A four-armed capstan on the side of a jig grinder's column raises and lowers the grinding head. The hub joins its arms to the shaft. Distances are outward from the face of the column's bearing boss.
- Shaft: 25 mm, ending at 25 mm. The hub must turn with it both ways and come off for service.
- Boss face: 54 mm across; the hub turns close in front of it.
- Arms: four steel rods of 12.7 mm, 90° apart, fixed for good. Their axes meet on the shaft's axis at 30 mm and lean 21° away from the column.
- Each arm ends in a ball at 160 mm radius, where a hand pulls with up to 60 N.
- Under two turns for the full travel, many times a day.
- Dry, 20 °C; open to the operator's hands.
- One on each machine: 120 a year.

The hub passes 60 x 0.16 = 9.6 N m from any arm to the shaft. It is turned from steel C45, to which steel arms can be silver-brazed; the sockets and the pin hole are drilled in a jig.

The bore is blind, 25.8 mm deep, and leaves 1 mm beyond the shaft's end. The 30 mm of solid steel in front of it makes room for four sockets. These are 12.8 mm wide, which gives the brazing metal a gap of 0.05 mm all round, and hold each arm over about 19 mm, 1.5 times its diameter. For that depth the hub is 62 mm across at the arms. Toward the column 48 mm are enough.

A 6 mm pin across hub and shaft drives both ways and can be knocked out. Each of its two sections carries 9,600 / 25 = 384 N, or 14 MPa.

The hub runs 0.2 mm clear of the boss. Its front is rounded for the hand.

The part in CadQuery (millimetres):

```python
"""Capstan hub. Its axis is z, which runs outward from the middle of the column: the boss face lies at z = 215."""

import cadquery as cq

CAPSTAN_TURN = 20
CAPSTAN_SEAT = 215
CAPSTAN_D = 25
CAPSTAN_SHAFT = (-149, 240)
CAPSTAN_PINS = (10, 227)
CAPSTAN_ARM_D = 12.7
ARM_ROOT, ARM_LEAN = (13, 0, 250), 21


def arm_sockets():
    """Four blind holes with the drill's point."""
    d = CAPSTAN_ARM_D + 0.1
    socket = (
        cq.Workplane("XZ")
        .polyline([(0, -0.3 * d), (d / 2, 0), (d / 2, 30), (0, 30)])
        .close()
        .revolve(360, (0, 0), (0, 1))
        .rotate((0, 0, 0), (0, 1, 0), 90 - ARM_LEAN)
        .translate(ARM_ROOT)
    )
    return [socket.rotate((0, 0, 0), (0, 0, 1), CAPSTAN_TURN + 90 * k) for k in range(4)]


r, back, floor = CAPSTAN_D / 2, CAPSTAN_SEAT + 0.2, CAPSTAN_SHAFT[1] + 1
part = (
    cq.Workplane("XZ")
    .polyline([(r, back), (24, back), (24, 238), (31, 240), (31, 266), (6, 271), (0, 271), (0, floor), (r, floor)])
    .close()
    .revolve(360, (0, 0), (0, 1))
)
part = part.faces("<Z").edges("%CIRCLE").chamfer(0.5)
part = part.edges("%CIRCLE").filter(lambda e: 237 < e.Center().z < 240.5).fillet(1)
part = part.edges("%CIRCLE").filter(lambda e: 265 < e.Center().z < 267).fillet(6)

part = part.cut(cq.Workplane("XZ").center(0, CAPSTAN_PINS[1]).circle(6 / 2).extrude(25, both=True))

# the arms are brazed in
for socket in arm_sockets():
    part = part.cut(socket)

result = part
```
